Positions are measured from the machine's middle, left positive.

- The shaft takes the torque of one hydraulic motor to two chain sprockets, which pull a carriage.
- Bearings: two flange units of 35 mm bore grip it from 227 to 271 mm on each side.
- Sprockets: chain planes at ±180 mm. Their hubs are driven by 10 mm cross pins at ±155 mm.
- Motor: on the right. Its shaft ends at -373 mm, and a sleeve coupling drives this shaft through a 10 mm cross pin at -335 mm.
- Peak load: 560 N m from the motor, and 5.75 kN of pull on each chain, both the same way.
- It is pushed in from the left, through bearings and hubs.
- 40 a year.

Everything on this shaft has a 35 mm bore, so it can be one plain bar without shoulders. That also lets it slide in from the side.

It runs from -371 to 275 mm: 2 mm short of the motor's shaft, and 4 mm past the left bearing. Three reamed 10 mm holes take the cross pins.

The weakest place is the right sprocket's pin hole. Each chain pulls 69 mm inside its bearing's middle, so the bending is 5.75 x 69 = 397 N m. With the hole taken out of the section this gives about 183 MPa, and the 560 N m adds 88 MPa of shear. Together that is about 240 MPa. S355 would leave a factor of only 1.5, so I take 42CrMo4 bar. It is sawn to length, reamed and blackened.

The part in build123d (millimetres):

```python
"""Cross shaft."""

from build123d import *

SIDES = (-1, 1)  # right, left
SHAFT_D = 35
SHAFT_Y = (-371, 275)
CHAIN_Y = 180
WHEEL_T = 10
CHAIN_HUB = (60, 40)
CROSS_PIN = 10
COUPLING_PINS = (-395, -335)


def discs(d, *points, mode=Mode.ADD):
    with Locations(*points):
        Circle(d / 2, mode=mode)


def post(d, a, b, mode=Mode.ADD):
    """A cylinder from one point to another."""
    way = Vector(b) - Vector(a)
    add(Solid.make_cylinder(d / 2, way.length, Plane(a, z_dir=way)), mode=mode)


HUB_PIN_Y = CHAIN_Y - CHAIN_HUB[1] / 2 - WHEEL_T / 2

with BuildPart() as shaft:
    post(SHAFT_D, (0, SHAFT_Y[0], 0), (0, SHAFT_Y[1], 0))
    with BuildSketch():
        discs(CROSS_PIN, *((0, y) for y in (COUPLING_PINS[1], *(s * HUB_PIN_Y for s in SIDES))))
    extrude(amount=SHAFT_D, both=True, mode=Mode.SUBTRACT)

result = shaft.part
```
